Sample tubes ride in this part at 4,000 rpm, hanging from a centrifuge rotor and swinging out level. Its datum is the pivot axis, 114 mm from the rotor's axis. Two fixed pins, 21.8 mm in diameter, point at each other along that axis; their ends are 100.6 mm apart, and the rotor faces behind them 112 mm. Users lift it off upward. It holds a plastic rack, 69.3 x 91.3 mm at 12 mm below the axis, narrowing by 1° a side to its foot 68 mm below. The rack's upright corners are rounded to a radius of 9 to 10 mm, and the edge of its foot to 7 mm. Rack and tubes weigh 0.3 kg, and the total pull at speed is about 17 kN. The chamber wall is 202 mm from the rotor's axis. It is autoclaved at 121 °C. Our shop has no furnace for solution treatment. Yearly: 4,000.

Most of the pull comes from the bucket's own mass, so it must be light and strong: aluminium 7075-T6, about 0.4 kg. At 4,000 a year a forging die pays, and it saves milling a deep cup from solid. A heat treater solution-treats and ages the forgings. Their surface stays bare, so how it stands repeated autoclaving is still to be tested.

The cup is 78 x 100 mm at the rim, with 3 mm walls, a 6 mm floor and 1° of draft. Swung out, its rounded corners reach 192 mm from the rotor's axis, 10 mm short of the wall.

A pad on each side is milled to 111 mm overall, 0.5 mm clear of each rotor face. Its 22 mm groove is closed at the top, so the pull seats the bucket on the pins: 8,600 / (21.8 x 5.2) = 76 MPa of bearing pressure. Above the pin 13 mm of pad remain. The groove is open below and flares to about 27 mm, so the bucket finds its pins when lowered.

The model, in CadQuery:

```python
"""Bucket. About its pivot axis, y. Each side pad has a groove, flared below, whose closed end hangs on a pin."""

import cadquery as cq

FORK_GAP = 56
PIN_HEAD = 22
BUCKET, BUCKET_CORNER, BUCKET_RIM, BUCKET_END, BUCKET_WALL, BUCKET_FLOOR = (78, 100), 14, 24, -74, 3, -68
PAD, PAD_W, PAD_END = FORK_GAP - 0.5, 44, -30
FLARE, FLARE_Z = 4, (-16, -40)


def drafted(width, length, radius, end, taper):
    """A rounded block from the rim down to end, narrowing downwards."""
    profile = cq.Sketch().rect(width, length).vertices().fillet(radius)
    return (
        cq.Workplane("XY")
        .workplane(offset=BUCKET_RIM)
        .placeSketch(profile)
        .extrude(end - BUCKET_RIM, taper=taper)
    )


def cup(inset, floor, corner):
    """The bucket's drafted body, or with inset the room in it."""
    body = drafted(BUCKET[0] - 2 * inset, BUCKET[1] - 2 * inset, BUCKET_CORNER - inset, floor, 1)
    return body.faces("<Z").edges().fillet(corner)


def at_pad_root(edge):
    """Whether an edge is where a pad meets the bucket's wall, below the rim."""
    c = edge.Center()
    return (
        abs(c.x) < PAD_W / 2 + 1
        and abs(abs(c.y) - BUCKET[1] / 2) < 1.5
        and PAD_END - 1 < c.z < BUCKET_RIM - 1
    )


def bucket_forging():
    return (
        drafted(PAD_W, 2 * PAD + 4, 3, PAD_END, 1.1)
        .faces("<Z").edges().fillet(1.5)
        .union(cup(0, BUCKET_END, 10))
        .edges().filter(at_pad_root).fillet(5)
        .cut(cup(BUCKET_WALL, BUCKET_FLOOR, 7))
    )


r = PIN_HEAD / 2
bucket = bucket_forging().intersect(cq.Workplane("XY").box(2 * PAD, 2 * PAD, -3 * BUCKET_END))
for side in (-1, 1):
    groove = (
        cq.Workplane("XZ")
        .workplane(offset=side * BUCKET[1] / 2)
        .moveTo(-r, 0)
        .threePointArc((0, r), (r, 0))
        .lineTo(r, FLARE_Z[0])
        .lineTo(r + FLARE, FLARE_Z[1])
        .lineTo(-r - FLARE, FLARE_Z[1])
        .lineTo(-r, FLARE_Z[0])
        .close()
        .extrude(side * 10)
    )
    bucket = bucket.cut(groove)

result = bucket
```
